A domed bone cutter, 48 mm across, is closed at the back by a disc that joins it to the drive shaft.

- The dome has a seat 44.7 mm in diameter and 3 mm deep.
- The shaft has a 9.96 mm pilot. Beyond it stands a cross bar, 18 mm long and 3.8 mm wide; the disc passes over it, then turns 90°.
- 3.3 mm lie between the shaft's shoulder and the cross bar.
- Two dogs then slide in from behind and drive the disc. They are 3.92 mm wide, between 15 and 19 mm diameter, and reach 2.9 mm in.
- Torque 12 N m at peak, push 200 N.
- Bone chips must wash out from inside the dome.
- Steam at 134 °C after each operation.
- 60 a year.

Apart from a small chamfer on the pilot hole, all features go straight through a flat disc, so I laser-cut it from 3 mm stainless 420. A laser holds only about ±0.1 mm, so the rim is cut 0.5 mm oversize and turned to fit the dome. Sheet as rolled varies a little, and the shaft's 3.3 mm gap leaves 0.3 mm for that.

The disc is 44.6 mm across, with 0.05 mm all round for brazing into the dome. Both are then hardened together. The 10 mm pilot hole is ground last, so it stays true.

One pair of keyways, 19.4 mm across and 4.04 mm wide, passes the cross bar and later takes the dogs. At 12 N m each dog presses with 706 N on about 5.7 mm², or 124 MPa. Even soft 420 bears that, as it yields at about 345 MPa; the disc is hard so that the dogs don't wear the keyways. The keyways are broached while it is still soft.

Four windows let chips out and leave four spokes, 5 mm wide. At mid-length each carries 188 N, which bends it to about 52 MPa. The hub keeps 2.8 mm beyond the keyways.

The part in CadQuery (millimetres):

```python
"""Cutter back plate."""

import cadquery as cq

CUTTER_PILOT = 10
DOG_W = 4
DOG_DS = (15, 19)
BACK_PLATE_T = 3
CUTTER_D = 48
CUTTER_WALL = 1.5
TOOTH_H = 0.6

SHELL_R = CUTTER_D / 2 - TOOTH_H
CUTTER_SEAT_D, KEYWAYS = 2 * (SHELL_R - CUTTER_WALL) + 0.9, (DOG_DS[1] + 0.4, DOG_W + 0.04)

windows = (
    cq.Workplane("XY")
    .circle(SHELL_R - CUTTER_WALL - 2.5)
    .circle(12.5)
    .extrude(BACK_PLATE_T)
    .cut(cq.Workplane("XY").rect(CUTTER_D, 5).extrude(BACK_PLATE_T))
    .cut(cq.Workplane("XY").rect(5, CUTTER_D).extrude(BACK_PLATE_T))
    .edges("|Z")
    .fillet(2)
)

keyway = cq.Workplane("XY").rect(*KEYWAYS).extrude(BACK_PLATE_T).edges("|Z").fillet(0.3)

plate = (
    cq.Workplane("XY")
    .circle(CUTTER_SEAT_D / 2 - 0.05)
    .circle(CUTTER_PILOT / 2)
    .extrude(BACK_PLATE_T)
    .faces("<Z")
    .edges(cq.selectors.RadiusNthSelector(0))
    .chamfer(0.7)
    .cut(windows)
    .cut(keyway)
)

result = plate
```
